Design the pawl that latches the door of a vacuum freeze dryer from behind the cabinet's front frame. It sits between two nuts on an M8 shaft with a flat 3 mm from the axis, on top when latched, and measured from that axis it must pass, pointing down, through a slot that reaches 12 mm to each side, 15 mm up and 37 mm down. A quarter turn clockwise, seen from the front, then points it left, where the frame's rear face offers a land from 12 to 28 mm out, and during this turn it has to draw the door in by the 1.5 mm that bends the gasket's lip. The chamber's wall is 19 mm to the right of the axis. Hands apply 0.6 N m at most, vacuum holds the door afterwards, wiping leaves the area damp, and one is needed for each of 300 machines a year.

The pawl has to go through a narrow slot, then hook behind the frame and pull. A flat plate 42 x 20 mm does this. It is laser-cut from 3 mm stainless 304, which needs no coating that the rubbing would wear away.

Its tip reaches 32 mm from the axis, so it covers the whole 16 mm land. Pointing down, it clears the slot by 5 mm at each end and 2 mm at each side. The short 10 mm tail keeps it clear of the chamber's wall as it turns.

A ramp is ground along the long edge that leads when the door is latched. It falls 2 mm at 20°, so it takes up 5.5 mm of the width and leaves an edge 1 mm thick. A fall of 1.5 mm, exactly the travel that the lip needs, would give it no lead-in: while the lip only touches, the edge would stand level with the frame's rear face, and the least error would make it butt against the slot's side instead of drawing the door in. With 2 mm it enters with 0.5 mm to spare.

The hole is 8.2 mm across with a flat 3.1 mm from the axis. The shaft's flat drives it, and the nuts hold it at its depth.

CAD program (build123d, mm):

```python
"""Pawl."""

from math import radians, tan
from build123d import *

PAWL_T = 3
PAWL_EDGE = 10
PAWL_RAMP = 20
PAWL_DROP = 2  # the door's travel of 1.5 and a lead-in of 0.5
SHAFT_FLAT = 3
CUT = Mode.SUBTRACT
ramp = True

with BuildPart() as pawl:
    with BuildSketch():
        with Locations((-11, 0)):
            RectangleRounded(42, 2 * PAWL_EDGE, 4)
        with BuildSketch(mode=CUT):
            Circle(4.1)
            with Locations((0, SHAFT_FLAT + 2.1)):
                Rectangle(10, 4, mode=CUT)
    extrude(amount=-PAWL_T)
    if ramp:  # it draws the door in
        with BuildSketch(Plane.YZ):
            Polygon((PAWL_EDGE - PAWL_DROP / tan(radians(PAWL_RAMP)), 0), (PAWL_EDGE, 0), (PAWL_EDGE, -PAWL_DROP), align=None)
        extrude(amount=40, both=True, mode=CUT)

result = pawl.part
```
